- This part sets one side of an adjustable spark gap and carries current to its tungsten tip. 200,000 are needed a year.
- Distances run outward along its axis from the middle of the gap.
- It turns in a plastic arm, threaded M4 x 0.7 6H from 5.5 to 10.6 mm.
- Outside the arm, a terminal strip and an M4 nut fill 10.9 to 14.6 mm. At the smallest gap, at least 1 mm must stay free beyond the nut.
- The tip has a stem 2.025 h6 across and 3 mm long, to be pressed in, and a 2.5 mm shoulder that bears on the part's inner end. That end stands at 1.6 to 1.9 mm over the range of settings.
- A 7 mm open spanner holds the part while the nut is tightened to 0.5 N m, which pulls with 625 N.
- The tip must bear a 50 N pull at up to 145 °C.
- Nothing may reach past 22.5 mm.

Free-cutting brass conducts well and turns fast, and 7 mm hexagon bar gives the spanner flats without milling.

The shank is 14.5 mm long. With its end at 1.6 mm, the head starts at 16.1 mm and leaves 1.5 mm beyond the nut. A relief 3 mm across and 1.2 mm wide lies below the thread's root, so the nut can run right up to the head. At 0.5 N m it sees at most 16 x 500 / (π x 27) = 94 MPa in shear.

The socket is reamed to 2 H7, which makes the stem 0.009 to 0.025 mm tight and leaves about 0.5 mm of brass under the thread's root. It is 4 mm deep for a 3 mm stem, so the shoulder seats before the stem bottoms. Socket and thread are cut in one chucking, which keeps the tip on the thread's axis. A 0.5 mm chamfer starts the thread in the arm.

CAD program (build123d, mm):

```python
"""Electrode screw. Hexagon head below z = 0, shank above it, with the tip's socket in its end.

z starts under the head and runs inward to the gap, against the brief's distances.
"""

from build123d import *

THREAD_D = 4
HEAD_AF = 7
HEAD_H = 2.4
SHANK_L = 14.5
RELIEF_W = 1.2  # thread relief, so that the nut runs right up to the head
RELIEF_D = 3
END_CHAMFER = 0.5
SOCKET_D = 2  # reamed H7
SOCKET_DEPTH = 4
SOCKET_CHAMFER = 0.1

with BuildPart() as screw:
    with BuildSketch():
        RegularPolygon(HEAD_AF / 2, 6, major_radius=False)
    extrude(amount=-HEAD_H)
    with BuildSketch():
        Circle(RELIEF_D / 2)
    extrude(amount=RELIEF_W)
    with BuildSketch(Plane.XY.offset(RELIEF_W)):
        Circle(THREAD_D / 2)
    extrude(amount=SHANK_L - RELIEF_W)
    chamfer(screw.edges().sort_by(Axis.Z)[-1], END_CHAMFER)
    with Locations((0, 0, SHANK_L)):
        CounterSinkHole(SOCKET_D / 2, SOCKET_D / 2 + SOCKET_CHAMFER, SOCKET_DEPTH, 90)

result = screw.part
```
